Two 22 kg batteries stand one behind the other in a vehicle and must be held down against jolts that lift them with 2 g. Along the centreline, from the front tie rod at 0, they reach from 11.5 to 177.5 mm and from 184.5 to 350.5 mm, and a second rod stands at 362 mm; both rods are M8 and rise above the batteries' flat tops. The terminals stand 95 mm to either side of the centreline, and the cover leaves 40 mm of height above the tops. Ten sets are built a year.

One bar over both batteries, pulled down by the two rods, does the job with two nuts. The jolt lifts with 2 × 44 × 9.81 = 863 N. Each battery's half acts 94.5 mm from its rod, so the bar bends with 41 Nm.

A flat strip of 40 × 3 mm has a section modulus of 60 mm³ and would see 680 MPa, far beyond yield. Folding its edges up makes a channel 40 mm wide and 20 mm high with 570 mm³, and the stress falls to 72 MPa. Mild steel is ample for that. The flanges point upward, so the smooth web lies on the battery cases, and 20 mm fits under the cover.

The channel is laser-cut from 3 mm sheet and folded with a 3 mm inside radius. It is 389 mm long and runs a little past each rod, with 9 mm holes for them. At 40 mm wide it stays well clear of the terminals.

CAD program (build123d, mm):

```python
"""Battery clamp. x runs along the centreline toward the rear, with the front tie rod at x = 188; z = 0 lies on the batteries' tops."""

from math import radians, sin, tan
from build123d import *

CLEAR = {3: 3.4, 4: 4.5, 5: 5.5, 6: 6.6, 8: 9, 10: 11}
Z = Vector(0, 0, 1)
CUT = Mode.SUBTRACT


def grid(xs, ys, zs):
    xs, ys, zs = (v if isinstance(v, (tuple, list)) else [v] for v in (xs, ys, zs))
    return [Vector(x, y, z) for x in xs for y in ys for z in zs]


def outline(*corners):
    """A face through corners (x, y) or (x, y, radius)."""
    if sum(a[0] * b[1] - a[1] * b[0] for a, b in zip(corners, corners[1:] + corners[:1])) < 0:
        corners = corners[::-1]
    points, turns = [Vector(*c[:2]) for c in corners], []
    for k, (p, c) in enumerate(zip(points, corners)):
        u, v = (points[k - 1] - p).normalized(), (points[(k + 1) % len(points)] - p).normalized()
        r, half = c[2] if len(c) > 2 else 0, radians(u.get_angle(v)) / 2
        turns.append((p + u * r / tan(half), p + (u + v).normalized() * (r / sin(half) - r), p + v * r / tan(half)) if r else (p,))
    edges = []
    for turn, following in zip(turns, turns[1:] + turns[:1]):
        if len(turn) == 3:
            edges.append(Edge.make_three_point_arc(*turn))
        if (turn[-1] - following[0]).length > 1e-6:
            edges.append(Edge.make_line(turn[-1], following[0]))
    return Face(Wire(edges))


def bent(path, t, r):
    """The section of sheet that lies to the left of the path, with inside radius r at each bend."""
    points = [Vector(*p) for p in path]
    along = [(b - a).normalized() for a, b in zip(points, points[1:])]
    near, far = [], []
    for p, u, v in zip(points, along[:1] + along, along + along[-1:]):
        q, turn = p + Z.cross(u + v) * t / (1 + u.dot(v)), u.cross(v).Z
        radii = (0, 0) if abs(turn) < 1e-9 else (r + t, r) if turn > 0 else (r, r + t)
        near.append((p.X, p.Y, radii[0]))
        far.append((q.X, q.Y, radii[1]))
    return outline(*near, *far[::-1])


def prism(sketch, span, plane=Plane.XY, mode=Mode.ADD):
    extrude(plane.offset(min(span)) * sketch, amount=abs(span[1] - span[0]), dir=plane.z_dir, mode=mode)


def holes(points, out, d, depth):
    """Holes into the face whose outward normal is out."""
    with Locations(*[Plane(p, z_dir=out) for p in points]):
        Cylinder(d / 2, depth, align=(Align.CENTER, Align.CENTER, Align.MAX), mode=CUT)


TIE_X = (188, 550)

with BuildPart() as part:
    prism(bent([(-20, 20), (-20, 0), (20, 0), (20, 20)], 3, 3), (TIE_X[0] - 15, TIE_X[1] + 12), Plane.YZ)
    holes(grid(TIE_X, 0, 0), -Z, CLEAR[8], 3)

result = part.part
```
